At each end of a plug-in card, a bracket joins the front panel to the board and carries the ejector handle's pivot. Datums are the panel's back, the pivot axis and the board's face.

- Pivot axis parallel to the panel, 6.1 mm behind it. A bush with a 4.03 mm shank, 8 mm long, presses in from the board side and must end flush.
- Bush shoulder 4.6 mm from the board's face.
- Panel screw M2.5 x 8, countersunk in a 2.5 mm panel, 6.1 mm outward from the pivot and 8.6 mm from the board's face.
- Its nut is 5 mm across flats and 2 mm high. No spanner can reach it.
- The cage rail starts 11.55 mm outward from the pivot; stay clear of it.
- Pivot load up to 115 N, acting 2.25 mm outside the bracket's face.
- The same part must serve top and bottom. 600 a year.

A block 8 mm wide matches the bush's shank and is symmetrical about the panel screw, so half a turn makes it fit the other end. Aluminium 6061-T6 flat bar is sawn to length, and the step and nut pocket are milled.

- **Pivot end:** 10 mm deep, with a seat reamed to 4.00 mm for a 0.03 mm press. Its full 8 mm length supports the bush against the offset load.
- **Foot:** steps down to 5.2 mm deep so that the nut drops in from behind. It ends 9.5 mm from the pivot, 2.05 mm short of the rail.
- **Nut pocket:** 5.2 mm wide and 2.2 mm deep, so its sides stop the nut from turning. The corners have a 1.6 mm radius for the cutter.
- **Screw length:** panel 2.5 + foot 3 + nut 2 = 7.5 mm, which the 8 mm screw fills.

The thinnest wall, between the seat and the step, is 1.0 mm.

The model, in CadQuery:

```python
"""End bracket. An L-shaped block; y = 0 bears on the panel, and the pivot axis lies at z = 0.

x = 0 is the block's mid-plane, 8.6 mm from the board's face."""

import cadquery as cq

SEAT_D = 4
CLEAR = 2.7
BOARD_Y = 2.5
HOLE_FRONT = 3.6
PIVOT_Y = BOARD_Y + HOLE_FRONT
OFFSET = 6.1  # from the pivot axis to the panel screw
BRACKET_W, BRACKET_D, BRACKET_IN, BRACKET_OUT = 8, 10, 3.5, 9.5
STEP_Z, STEP_Y, FOOT_T, POCKET_W, POCKET_R = 3, 5.2, 3, 5.2, 1.6

bracket = (
    cq.Workplane("YZ")
    .polyline([
        (0, -BRACKET_IN),
        (BRACKET_D, -BRACKET_IN),
        (BRACKET_D, STEP_Z),
        (STEP_Y, STEP_Z),
        (STEP_Y, BRACKET_OUT),
        (0, BRACKET_OUT),
    ])
    .close()
    .moveTo(PIVOT_Y, 0)
    .circle(SEAT_D / 2)
    .extrude(BRACKET_W / 2, both=True)
)

# open pocket that keeps the nut from turning
pocket = (
    cq.Workplane("XZ", origin=(0, STEP_Y, STEP_Z + BRACKET_OUT / 2))
    .rect(POCKET_W, BRACKET_OUT)
    .extrude(STEP_Y - FOOT_T)
    .edges("|Y")
    .fillet(POCKET_R)
)
screw_hole = cq.Workplane("XZ", origin=(0, 0, OFFSET)).circle(CLEAR / 2).extrude(-BRACKET_D)

result = bracket.cut(pocket).cut(screw_hole)
```
